Wanted: the small gear on the motor of a toy quadcopter's rotor drive, 2,000,000 a year, four in each aircraft.

The motor's shaft is 0.8 mm in diameter with a knurl standing 0.06 mm higher a side. It sticks out 3 mm from the motor's face, past a nose 0.5 mm high. The gear drives a moulded acetal wheel with 54 teeth, module 0.3, 20° pressure angle and a profile shift of −0.4, at a centre distance of 9.45 mm. The reduction is 6 to 1. With its end play, the wheel's 1.2 mm wide teeth lie between 0.75 and 2.25 mm from the motor's face. The housing leaves a round room 4.2 mm across, ending 3.7 mm from that face. Torque is 0.77 mN m at 39,000 rpm and 2.6 mN m stalled. There is no grease.

Six to one against 54 teeth leaves 9 teeth. The centre distance is the standard one for 63 teeth, so the wheel's shift of −0.4 asks for +0.4 here. That also thickens the roots of so small a gear. Its tips are 3.48 mm across, inside the 4.2 mm room.

Acetal moulds cleanly at this size and can run dry against the wheel. But the wheel is acetal too, and like plastics wear each other faster than unlike ones: if the pair wears out too soon, this gear must be moulded in nylon. Stalled, a tooth carries 2.6 mN m / 1.35 mm = 1.9 N.

The bore is 0.76 mm, so the gear presses on the plain shaft and the knurl bites. At the tooth roots 0.74 mm of wall remains round it.

The gear is 2.4 mm long, from just off the motor's nose to the shaft's end. That gives the press fit length and leaves at least 0.75 mm of tooth beyond the wheel, where the mould's gate can leave its mark without touching the mesh.

The model, in FreeCAD:

```python
"""Pinion. z = 0 is its end at the shaft's tip, 3 mm from the motor's face; z points toward the motor."""

import math
import FreeCAD as App
import Part
from FreeCAD import Vector

MODULE = 0.3
PINION_TEETH = 9
SHIFT = 0.4
BACKLASH = 0.07
MOTOR_SHAFT = 0.8
PINION_FIT = 0.04
PINION_L = 2.4


def polar(radius, degrees):
    return Vector(radius * math.cos(math.radians(degrees)), radius * math.sin(math.radians(degrees)), 0)


def line(a, b):
    return Part.LineSegment(a, b).toShape()


def teeth(count, shift):
    """Outline of an involute spur gear, 20 degrees, with a tooth on +x."""
    pitch, pressure = MODULE * count / 2, math.radians(20)
    base, tip, root = pitch * math.cos(pressure), pitch + MODULE * (0.9 + shift), pitch - MODULE * (1.15 - shift)
    involute = lambda angle: math.tan(angle) - angle
    thick = MODULE * (math.pi / 2 + 2 * shift * math.tan(pressure)) - BACKLASH / 2
    half = lambda r: math.degrees(thick / (2 * pitch) + involute(pressure) - involute(math.acos(min(base / r, 1))))
    start, edges = max(base, root), []
    for k in range(count):
        at = lambda r, way, n=k: polar(r, n * 360 / count + way * half(r))
        if start > root:
            edges.append(line(at(root, -1), at(start, -1)))
        edges.append(Part.Arc(at(start, -1), at((start + tip) / 2, -1), at(tip, -1)).toShape())
        edges.append(line(at(tip, -1), at(tip, 1)))
        edges.append(Part.Arc(at(tip, 1), at((start + tip) / 2, 1), at(start, 1)).toShape())
        if start > root:
            edges.append(line(at(start, 1), at(root, 1)))
        edges.append(line(at(root, 1), at(root, -1, k + 1)))
    return Part.Face(Part.Wire(edges))


pinion = teeth(PINION_TEETH, SHIFT).extrude(Vector(0, 0, PINION_L))
pinion = pinion.cut(Part.makeCylinder((MOTOR_SHAFT - PINION_FIT) / 2, PINION_L))

result = pinion
Part.show(result)
```
